The motor housing in a robot's wrist is open at the rear. We need a lid for it.

- The housing's rear face is 84 mm high. It is 68 mm wide at mid-height and 66 mm at top and bottom, with 4 mm corners.
- The opening is 47 mm wide and 56 mm high. The motor ends 9.5 mm inside it.
- Four M3 tapped holes stand at ±27 mm across and ±35 mm up, from the face's centre.
- A sponge gasket under the lid is pressed to 1 mm by spacer rings at the screws.
- The lid carries no load beyond the gasket's push and a knock by hand. It shows between the forearm's cheeks and is painted like the arm.
- IP54.
- 400 a year.

A flat plate is enough here, since the motor ends inside the housing. I cut it by laser from 5052 aluminium sheet, tumble the edges and paint it.

The thickness is 2 mm. The screws are up to 70 mm apart, and the plate must stay nearly flat between them to press soft sponge evenly; 2 mm does that without ribs or a folded edge.

The outline is 66 x 84 mm with 4 mm corners. That matches the housing's width at top and bottom, so no corner stands out there, and at mid-height the plate lies 1 mm inside.

Four plain 3.4 mm holes take M3 button screws. Their centres lie 6 mm from the sides and 7 mm from top and bottom, so the heads rest fully on the plate.

The part in build123d (millimetres):

```python
"""Wrist cap."""

from build123d import *

SHEET = 2               # flat covers and brackets
CLEAR = {3: 3.4, 4: 4.5, 5: 5.5, 6: 6.6}
TAIL_HALF = 34
TAIL_H = 42
TAIL_SCREWS = [(y, z) for y in (-27, 27) for z in (-35, 35)]


def oblong(u0, u1, v0, v1, r=0):
    with BuildSketch() as shape:
        with Locations(((u0 + u1) / 2, (v0 + v1) / 2)):
            RectangleRounded(u1 - u0, v1 - v0, r) if r else Rectangle(u1 - u0, v1 - v0)
    return shape.sketch


def pierced(sketch, points, d):
    with BuildSketch() as shape:
        add(sketch)
        with Locations(*points):
            Circle(d / 2, mode=Mode.SUBTRACT)
    return shape.sketch


def cap_outline(inset=0):
    return oblong(inset + 1 - TAIL_HALF, TAIL_HALF - 1 - inset, inset - TAIL_H, TAIL_H - inset, 4)


with BuildPart() as cap:
    extrude(pierced(cap_outline(), TAIL_SCREWS, CLEAR[3]), SHEET)

result = cap.part
```
